Seen from above, there is a slot between our tractor's sprung bumper and the lit panel behind it. Close it, so that nothing drops in, without stopping the bumper's 25 mm of backward travel.

Datum is the common centre of all the arcs, on the vehicle's centreline. The bumper's steel strip has an inner radius of 887 mm, its top edge is 91 mm above the floor, and it ends 13.7 degrees either side of the centreline. The panel's front edge has a radius of 878.3 mm and its underside is 97 mm above the floor. Behind that edge a fixed sheet's underside comes down to 93 mm, and the tips of two screws in it, 839 mm ahead of the centre and 203 mm either side of the centreline, to 92 mm. A fixed cross wall, its bend included, stands 826.5 mm ahead of the centre. The part moves with the bumper and carries no load beyond a dropped screw. We need 100 a year.

A flat arc on the strip's top edge closes the slot and can slide under the panel. Because it lies flat, it is simply laser-cut to its curve from 2 mm S235, with no rolling, and stitch-welded to the strip.

The arc is 10 mm deep, from radius 887 to 877. That puts its rear edge 1.3 mm under the panel's edge all along, so no gap shows with the bumper out.

Its top is flush with the strip at 91 mm, which leaves 2 mm under the fixed sheet, and 1 mm under the two screw tips, as it slides back.

The depth can't grow much. At the ends, the rear corners are 877 × cos 13.7° = 852 mm ahead of the centre. After 25 mm of travel they are at 827, only about half a millimetre short of the cross wall.

The part in build123d (millimetres):

```python
"""Bumper lip. Closes the gap behind the carrier (the steel strip), and slides under the diffuser (the lit panel).

The origin is on the floor, 568 mm ahead of the arcs' common centre; X points forward, Z up.
"""

from math import asin, degrees
from build123d import *

THIN = 2
SHEET = 3
HALF = 220
NOSE_X = 312
NOSE_R = 880
BUMPER_LEAD, BUMPER_T, BUMPER_TOP, CARRIER_HALF = 35, 25, 91, HALF - 3
BUMPER_X, BUMPER_R = NOSE_X + BUMPER_LEAD, NOSE_R + BUMPER_LEAD
BUMPER_LIP = 10
X, Y, Z = Vector(1, 0, 0), Vector(0, 1, 0), Vector(0, 0, 1)


def oblongs(plane, centres, w, h, radius=0):
    with BuildSketch(plane) as sketch:
        with Locations(*centres):
            RectangleRounded(w, h, radius) if radius else Rectangle(w, h)
    return sketch.sketch


outer = BUMPER_R - BUMPER_T - SHEET
t = BUMPER_LIP
half = CARRIER_HALF
low = BUMPER_TOP - THIN

angle = degrees(asin(half / BUMPER_R))
end = Plane((BUMPER_X - BUMPER_R, 0, 0), X.rotate(Axis.Z, -angle), (-Y).rotate(Axis.Z, -angle))
with BuildPart() as band:
    revolve(oblongs(end, [(outer - t / 2, (low + BUMPER_TOP) / 2)], t, BUMPER_TOP - low), Axis(end.origin, Z), 2 * angle)

result = band.part
```
